Two joints of a robot arm are each held by six M10 screws, class 12.9, tightened to 73 Nm, through an aluminium casting into a reducer. The casting yields at 165 MPa, and something must keep the heads from sinking in.
- Screws on Ø72, the first at 30° from the x axis; heads Ø16; casting holes Ø11.
- The flat land in the casting is Ø89.5.
- At one joint a Ø14.4 cable bundle leaves along x. Beyond radius 32 it needs room to sink close to the land.
- There too, a cable clip's post stands at radius 22.5 and 235°. It has an M4 stud 6 mm long, and the casting has a 3 mm deep relief below it.
- One part for both joints, 600 a year.

At 73 Nm an M10 pulls about 43 kN. Straight under its head, on 106 mm², that is 410 MPa, and the casting would yield. A steel plate 4 mm thick spreads the load at about 45° to some 300 mm², after what the disc's edges cut off. The pressure falls to about 145 MPa, below 165 but without much to spare.

One Ø89 disc with six Ø11 holes fills the land and can't be lost or mixed up like six loose washers. I laser-cut it from C45 and blacken it.

A notch 15 mm wide runs in from the rim to radius 31.5, so the bundle can sink past the disc. The clip's post screws into an M4 thread through the plate, and its stud ends 2 mm below, in the relief. At the other joint notch and thread stay unused, which costs less than a second part.

The part in CadQuery (millimetres):

```python
"""Carrier disc. At J2 it carries a clip's standoff, and the harness leaves through its notch."""

import math
import cadquery as cq

CLEARANCE = {3: 3.4, 4: 4.5, 5: 5.5, 6: 6.6, 8: 9, 10: 11}
OUT_CIRCLE, OUT_COUNT, OUT_SCREW = 72, 6, 10  # the RV_20 reducer's output screws
DISC_T = 4
CARRIER_DISC_D = 89
DUCT_CLIP_BORE = 17
ARM_CLIP_R = 38
ROOT_CLIP_ANGLE = 235


def polar(r, degrees):
    return r * math.cos(math.radians(degrees)), r * math.sin(math.radians(degrees))


CLIP_REACH = 7
DUCT_CLIP_REACH = DUCT_CLIP_BORE / 2 + CLIP_REACH
ROOT_CLIP_AT = polar(ARM_CLIP_R - DUCT_CLIP_REACH, ROOT_CLIP_ANGLE)

# The notch is open at the disc's rim
opening = (
    cq.Workplane("XY")
    .center(CARRIER_DISC_D / 2 + 7, 0)
    .rect(40, 15)
    .extrude(DISC_T)
    .edges("|Z")
    .fillet(5)
)

# A pressure disc spreads the output screws' full preload over the casting.
plate = cq.Workplane("XY").circle(CARRIER_DISC_D / 2).extrude(DISC_T).cut(opening)

# The bolt circle's holes straddle the x axis
plate = (
    plate.workplane(origin=(0, 0, DISC_T))
    .polarArray(OUT_CIRCLE / 2, 180 / OUT_COUNT, 360, OUT_COUNT)
    .hole(CLEARANCE[OUT_SCREW])
) if False else plate.cut(
    cq.Workplane("XY")
    .polarArray(OUT_CIRCLE / 2, 180 / OUT_COUNT, 360, OUT_COUNT)
    .circle(CLEARANCE[OUT_SCREW] / 2)
    .extrude(DISC_T)
)

# M4 thread for the clip's standoff
plate = plate.cut(cq.Workplane("XY").pushPoints([ROOT_CLIP_AT]).circle(4 / 2).extrude(DISC_T))

result = plate
```
